This is the middle floor of a pocket quadcopter, between the lower and top shells. Heights are from the product's underside, x and y from its middle.

The lower shell's rim carries it at z = 6, and 5.4 mm posts pass through at (±24.8, ±24.8). Arms turn on the posts, with the underside of the root at z = 7.05, held down from above. That face has notches 0.5 mm deep with 50° flanks, 4.7 mm from the pivot. One stands at 225° from the open arm's direction at each end of travel. The deck must hold the arm there with 10 mN m, yet let it go under 1 N at 43 mm.

A 25.4 mm square board lies at z = 13, with screw holes at (-6.6, -10.6) and (6.6, 10.6). Its switch at (0, -6.3) takes 20 N. The top shell bears down at z = 20.4 through a rib 28 mm square. A cell of 19 x 32 mm reaches z = 8.1 underneath. Each arm's two 0.5 mm leads must pass from post to board. The deck also stops the folded arms, at 135° from open for the front right and rear left ones and 139° for the others, by their gear housings, 5.7 mm in radius and 37 mm from the pivot. From below, a fin of the lower shell comes up beside each post to z = 9.1, and the battery door's latch, 9 mm wide, reaches z = 7.8 in front of the cell. The battery's two 1.3 mm leads and the plugs of the lamps and the recorder must come up to the board. We need 50,000 a year.

The detent decides the material: the floor has to be a spring as well, and ABS moulded in one piece does both.

Two slots free a tongue beside each post, 1.3 mm thick, with a ridge 0.85 mm above the floor. The root bends it 0.7 mm between notches. At an estimated 5 N/mm that is 3.5 N, and with 14° of friction angle 3.5 x tan 64° x 4.7 = 34 mN m. The root's own rubbing brings it to about 40, or 0.9 N at 43 mm. This is to be tested. A frame below stiffens the tongue's root.

A square tower, 28 mm outside, rises to z = 20.4 under the top shell's rib and surrounds the board. The board lies on two screw bosses, four ledges and three rests. One 1.8 mm rest stands right under the switch: 20 N on 2.5 mm² is 8 MPa.

The floor rises into a roof over the cell. Slits by the posts and slots in the tower's corners are open from above, so the leads are dropped in, not threaded.

The part in CadQuery (millimetres):

```python
"""Deck."""

import math
import cadquery as cq

DISC_R = 32.5
PIVOT_SQUARE, ARM_LENGTH = 49.6, 37
FOLDS = (135, 139, 135, 139)  # the clockwise rotors' blades lie with their wide side out, so their arms swing further in
PIVOT_R = PIVOT_SQUARE / math.sqrt(2)
ARM_ANGLES = (45, 135, 225, 315)
WALL, DRAFT = 0.9, 0.6  # ABS mouldings
SEAM_Z, ARM_Z, RIM_Z = 6, 11.1, 20.4  # heights of the lower shell's rim, the motor axis and the top shell's rim
DECK_Z = SEAM_Z + WALL
ROUND_FLANK = ((0, 0), (0.03, 0.62), (0.3, 0.96), (1, 1))
BUTTON_AT = (0, -6.3)
POST_BOSS_D = 3.1
ROOT_PLAY = 0.15
STOP_ANGLE = -63
STOP_RADII = (5.6, 7.2)
STOP_L = 4.8
TRACK_R = 4.8
TRACK_ANGLES = (33, 200)
DETENT_R, DETENT_ANGLE, DETENT_L, DETENT_FLANK, DETENT_CREST = 4.7, 225, 1.6, 50, 0.3  # the ridge on the deck's tongue
DETENT_LIFT, DETENT_PRELOAD = 0.45, 0.25  # the tongue is bent by the preload in a notch, and by the lift more between them
TONGUE_X, TONGUE_W, TONGUE_T, TONGUE_SLOT, FRAME_W, FRAME_Z = (3.7, 12.6), (3, 4.2), 1.3, 0.8, 1, 4.5  # tip and root; the frame stiffens its root
LOW_LOBES = ((7.2, ((6.5, 3), (5, 5.2), (1.5, 7.8)), 9.4), (7.9, ((7.2, 3.3), (5.5, 5.9), (1.6, 8.7)), 10.2))  # front, rear: tip, side, half width at the disc
BAY_W = 20
BAY_L = 33
BAY_H = 8
HATCH_FRONT = 20
LATCH_W = 9
LATCH_H = 7.8
LATCH_ROOM = (LATCH_W / 2 + 0.6, HATCH_FRONT + 0.7, LATCH_H + 0.2)  # half width, front and roof of the room for the latch
ROOF_TOP = 2 * WALL + BAY_H
TOWER_W, TOWER_CORNER, FOLD_RIB_X = 28, 3.5, (-2.9, -1.9)
SLIT_W, CORNER_SLOT, CORNER_W, PLUG_WAY = 1.2, (16.7, 19.6), 2.2, (18.6, 25.8, 3.7)  # ways for the leads, measured from the middle along a diagonal
WAY_X, WAY = -11.95, (1.9, 5.6)  # the way for the battery socket's leads
FORK_AT, FORK_SLOT, FORK_Z = (-13.5, -8), 1.3, (1.3, 4.1)  # under the deck; it holds the socket's leads
DECK_VENT_X = 22.5
DECK_VENT_Y = 25.8
VENT_ROW_PITCH = 2.8
DECK_VENT = (13, 1.7)
ROOF_WINDOW = (10, 9)
BOARD_SCREW = (1.2, 3)
FLIGHT_Z = 13
FLIGHT_HOLES = ((-6.6, -10.6), (6.6, 10.6))
REST_D = 1.8
FLIGHT_RESTS = (BUTTON_AT, (6.6, -10.6), (-6.6, 10.6))
LEDGE_X = 11.8
HEADER_X, HEADER_Y = 10.9, 6.1
MOTOR_HEADERS = [(x * HEADER_X, y * HEADER_Y, -90 * x) for x, y in ((1, 1), (-1, 1), (-1, -1), (1, -1))]  # x, y and angle on the flight board
ROOT_BORE = 5.5
HOUSING_R = 5.7


def at(x, y, angle=0):
    return cq.Location((x, y, 0), (0, 0, 1), angle)


PIVOTS = [at(0, 0, angle) * at(PIVOT_R, 0) for angle in ARM_ANGLES]


def placed(body, places):
    """Copies of the body, one at each place."""
    return cq.Workplane(obj=cq.Compound.makeCompound([body.val().moved(place) for place in places]))


def polar(radius, angle):
    return radius * math.cos(math.radians(angle)), radius * math.sin(math.radians(angle))


def level(z):
    return cq.Workplane("XY", origin=(0, 0, z))


def pilot(screw):
    """The hole in which a self-tapping screw cuts its thread."""
    return round(0.8 * screw[0], 1)


def mound(runs, z0, z1, flank):
    """A body with a flat top at z1 and rounded flanks, on an outline at z0. Each run of (x, y, flank width) is a curve up to the next run."""
    rows = [row for run in runs for row in run]
    foot = [cq.Vector(x, y, 0) for x, y, _ in rows]
    spans = []
    for before, point, after, row in zip(foot[-1:] + foot[:-1], foot, foot[1:] + foot[:1], rows):
        a, b = (cq.Vector(-step.y, step.x, 0).normalized() for step in (point - before, after - point))
        inward = (a + b) * (1 / (1 + a.dot(b)))
        spans.append((point, point + inward * row[2]))
    width, height = sum(row[2] for row in rows) / len(rows), abs(z1 - z0)
    guide = cq.Edge.makeBezier([cq.Vector(across * width, up * height, 0) for across, up in flank])
    sections = []
    for k in range(11):
        spot = guide.positionAt(k / 10)
        across, up = spot.x / width, spot.y / height
        points = [start + (crest - start) * across + cq.Vector(0, 0, z0 + (z1 - z0) * up) for start, crest in spans]
        edges, first = [], 0
        for run in runs:
            spots = [i % len(rows) for i in range(first, first + len(run) + 1)]
            steps = [(foot[i] - foot[j]).Length for i, j in zip(spots, spots[1:])]
            curve = [points[i] for i in spots]
            if len(curve) == 3:
                edges.append(cq.Edge.makeThreePointArc(*curve))
            else:
                edges.append(cq.Edge.makeSpline(curve, parameters=[sum(steps[:i]) for i in range(len(spots))]))
            first += len(run)
        sections.append(cq.Wire.assembleEdges(edges))
    return cq.Workplane(obj=cq.Solid.makeLoft(sections))


def tower_wall(z0, z1, thickness):
    """The wall round the flight board, of this thickness at z0 and thicker toward z1."""
    inner = TOWER_W - 2 * thickness
    outside = cq.Sketch().rect(TOWER_W, TOWER_W).vertices().fillet(TOWER_CORNER)
    inside = cq.Sketch().rect(inner, inner).vertices().fillet(TOWER_CORNER - thickness)
    room = level(z0).placeSketch(inside).extrude(z1 - z0, taper=DRAFT)
    return level(z0).placeSketch(outside).extrude(z1 - z0, taper=-DRAFT).cut(room)


def boss(d, z0, z1):
    """A round boss, d across at its free end z0, with draft toward its root z1."""
    root = d + 2 * abs(z1 - z0) * math.tan(math.radians(DRAFT))
    toward = cq.Vector(0, 0, math.copysign(1, z1 - z0))
    return cq.Workplane(obj=cq.Solid.makeCone(d / 2, root / 2, abs(z1 - z0), cq.Vector(0, 0, z0), toward))


def low_outline(flank):
    """The outline of the lower shell and the deck: the disc with its four lobes."""
    runs = []
    for k, (place, angle) in enumerate(zip(PIVOTS, ARM_ANGLES)):
        tip, side, half = LOW_LOBES[k // 2]
        root = math.sqrt(DISC_R ** 2 - half ** 2) - PIVOT_R
        lobe = [(root, -half), *[(u, -v) for u, v in side[::-1]], (tip, 0), *side, (root, half)]
        *points, corner = [(place * at(u, v)).toTuple()[0] for u, v in lobe]
        runs += [[(p[0], p[1], flank) for p in points], [(corner[0], corner[1], flank), (*polar(DISC_R, angle + 45), flank)]]
    return runs


def block(x0, x1, y0, y1, z0, z1):
    """A rib or a room with draft, of these sizes at z0 and narrower at z1."""
    middle = ((x0 + x1) / 2, (y0 + y1) / 2, z0)
    return cq.Workplane("XY", origin=middle).rect(abs(x1 - x0), abs(y1 - y0)).extrude(z1 - z0, taper=DRAFT)


def deck_bay(wall=0.0):
    """The upper part of the battery bay, and the blister for the door's latch: their room, or with wall their outside."""
    half, front, roof = LATCH_ROOM
    bay = block(-BAY_W / 2 - wall, BAY_W / 2 + wall, -BAY_L / 2 - wall, BAY_L / 2 + wall, SEAM_Z, WALL + BAY_H + wall)
    return bay.union(block(-half - wall, half + wall, 0, front + wall, SEAM_Z, roof + wall))


def tongue_edge(x, beyond=0.0):
    """Half the width of the detent's tongue, at x from the pivot."""
    (tip, root), (narrow, wide) = TONGUE_X, TONGUE_W
    return (narrow + (wide - narrow) * (x - tip) / (root - tip)) / 2 + beyond


def ridge(top, crest, x0, x1):
    """The detent's ridge, or its notch, along x and with its crest at z = top."""
    foot = crest / 2 + 1 / math.tan(math.radians(DETENT_FLANK))
    profile = [(-foot, top - 1), (foot, top - 1), (crest / 2, top), (-crest / 2, top)]
    return cq.Workplane("YZ", origin=(x0, 0, 0)).polyline(profile).close().extrude(x1 - x0)


def sector(radius, start, end, z0, z1):
    return (
        level(z0)
        .moveTo(0, 0)
        .lineTo(*polar(radius, start))
        .threePointArc(polar(radius, (start + end) / 2), polar(radius, end))
        .close()
        .extrude(z1 - z0)
    )


tongues, diagonals = [pivot * at(0, 0, DETENT_ANGLE) for pivot in PIVOTS], [at(0, 0, angle) for angle in ARM_ANGLES]
(tip, root), gully = TONGUE_X, (BAY_W / 2 + WALL / 2, TOWER_W / 2 - WALL / 2)
deck = (
    mound(low_outline(0.5), SEAM_Z, DECK_Z, ROUND_FLANK)
    .union(tower_wall(RIM_Z, DECK_Z - 0.2, WALL))
    .union(deck_bay(WALL))
)

# The flight board lies on two bosses, a ledge under each motor socket, and three rests; the one under the switch stands on a rib
deck = (
    deck.union(placed(boss(POST_BOSS_D, FLIGHT_Z, ROOF_TOP - 0.2), [at(*p) for p in FLIGHT_HOLES]))
    .cut(level(ROOF_TOP).pushPoints(FLIGHT_HOLES).circle(pilot(BOARD_SCREW) / 2).extrude(FLIGHT_Z))
    .union(placed(boss(REST_D, FLIGHT_Z, ROOF_TOP - 0.2), [at(*p) for p in FLIGHT_RESTS]))
    .union(block(-gully[0], gully[0], BUTTON_AT[1] - WALL / 2, BUTTON_AT[1] + WALL / 2, ROOF_TOP - 0.2, ROOF_TOP + 1.4))
)
for x, y, _ in MOTOR_HEADERS:
    side = math.copysign(1, x)
    deck = deck.union(block(side * gully[0], side * gully[1], y - 0.55, y + 0.55, DECK_Z - 0.2, ROOF_TOP - 0.2))
    deck = deck.union(block(side * LEDGE_X, side * gully[1], y - 0.5, y + 0.5, ROOF_TOP - 0.4, FLIGHT_Z))

# Ribs from the tower stop the folded arms at their gear housings
for pivot, fold in zip(PIVOTS, FOLDS):
    tower = (PIVOT_SQUARE - TOWER_W + WALL) / 2 - (ARM_LENGTH + FOLD_RIB_X[0]) * math.sin(math.radians(fold - FOLDS[0]))
    rib = block(*FOLD_RIB_X, math.sqrt(HOUSING_R ** 2 - FOLD_RIB_X[1] ** 2) - 0.04, tower, DECK_Z - 0.2, ARM_Z - 0.3)
    deck = deck.union(placed(rib, [pivot * at(0, 0, fold) * at(ARM_LENGTH, 0)]))

deck = deck.cut(deck_bay())
deck = deck.cut(level(ROOF_TOP).rect(*ROOF_WINDOW).extrude(-2 * WALL).edges("|Z").fillet(1))

# The socket's leads are glued into a fork, which takes their pull off the board
fork = block(-FORK_SLOT / 2 - 1.1, FORK_SLOT / 2 + 1.1, -0.55, 0.55, SEAM_Z + 0.2, FORK_Z[0])
fork_slot = block(-FORK_SLOT / 2 - 0.03, FORK_SLOT / 2 + 0.03, -1, 1, 0, FORK_Z[1])
deck = deck.union(placed(fork, [at(*FORK_AT)])).cut(placed(fork_slot, [at(*FORK_AT)]))

# The depth of each detent's tongue, and the frame along its inner side and across its root
tongue = (
    level(SEAM_Z)
    .polyline([(x, way * tongue_edge(x, 0.2)) for x, way in ((tip, -1), (root + 0.2, -1), (root + 0.2, 1), (tip, 1))])
    .close()
    .extrude(WALL - TONGUE_T)
)
start, back, outer = DETENT_R + 0.8, root + FRAME_W, tongue_edge(root, TONGUE_SLOT + FRAME_W)
frame = (
    level(SEAM_Z)
    .polyline([
        (start, -tongue_edge(start, TONGUE_SLOT + FRAME_W)), (back, -outer), (back, outer), (root, outer),
        (root, -tongue_edge(root, TONGUE_SLOT)), (start, -tongue_edge(start, TONGUE_SLOT)),
    ])
    .close()
    .extrude(FRAME_Z - SEAM_Z)
)
deck = deck.union(placed(tongue, tongues)).union(placed(frame, tongues))

depth = FRAME_Z - DECK_Z
vent_rows = [(0, side * DECK_VENT_Y + row * VENT_ROW_PITCH) for side in (-1, 1) for row in (-1, 0, 1)]
deck = (
    deck.cut(level(DECK_Z).moveTo(WAY_X, 0).rect(*WAY).extrude(depth).edges("|Z").fillet(0.6))
    .cut(level(DECK_Z).rarray(2 * DECK_VENT_X, VENT_ROW_PITCH, 2, 7).slot2D(*DECK_VENT).extrude(depth))
    .cut(level(DECK_Z).pushPoints(vent_rows).slot2D(*DECK_VENT).extrude(depth))
)

# The motor's leads drop from above into their track, and through a slit that runs to the tower's corner
slit_l = PIVOT_R - CORNER_SLOT[1] + 0.5
lead_way = (
    level(DECK_Z).circle(ROOT_BORE / 2).extrude(depth)
    .union(sector(TRACK_R, *TRACK_ANGLES, DECK_Z, FRAME_Z))
    .union(level(DECK_Z).moveTo(-slit_l / 2, 0).rect(slit_l, SLIT_W).extrude(depth))
)
deck = deck.cut(placed(lead_way, PIVOTS))
stop_way = level(DECK_Z).moveTo(STOP_RADII[0] - 0.15, -STOP_L - 0.15).rect(5, STOP_L + 0.35, centered=False).extrude(depth)
deck = deck.cut(placed(stop_way, [pivot * at(0, 0, STOP_ANGLE) for pivot in PIVOTS]))

# The plugs of the lamps and the recorder come up through a window at the rear right
plug_way = (
    level(DECK_Z)
    .moveTo((PLUG_WAY[0] + PLUG_WAY[1]) / 2, 0)
    .rect(PLUG_WAY[1] - PLUG_WAY[0], PLUG_WAY[2])
    .extrude(depth)
    .edges("|Z")
    .fillet(0.5)
)
deck = deck.cut(placed(plug_way, [diagonals[3]]))

# Two slots free each tongue
tongue_way = level(DECK_Z).moveTo(tip / 2, 0).rect(tip, 2 * tongue_edge(tip, TONGUE_SLOT / 2)).extrude(depth)
for way in (1, -1):
    (x0, y0), (x1, y1) = [(x, way * tongue_edge(x, TONGUE_SLOT / 2 - 0.02)) for x in (1, root - TONGUE_SLOT / 2 - 0.05)]
    slot_w = TONGUE_SLOT - 0.04
    tongue_way = tongue_way.union(
        level(DECK_Z)
        .moveTo((x0 + x1) / 2, (y0 + y1) / 2)
        .slot2D(math.hypot(x1 - x0, y1 - y0) + slot_w, slot_w, math.degrees(math.atan2(y1 - y0, x1 - x0)))
        .extrude(depth)
    )
deck = deck.cut(placed(tongue_way, tongues))

# The tower's corners are slotted from the top
deck = deck.cut(placed(block(*CORNER_SLOT, -CORNER_W / 2 - 0.15, CORNER_W / 2 + 0.15, RIM_Z, SEAM_Z), diagonals))

# The detents' ridges are drawn as moulded, into the arms that press them down
detent = ridge(DECK_Z + ROOT_PLAY + DETENT_LIFT + DETENT_PRELOAD, DETENT_CREST, DETENT_R - DETENT_L / 2, DETENT_R + DETENT_L / 2)
deck = deck.union(placed(detent, tongues))

result = deck
```
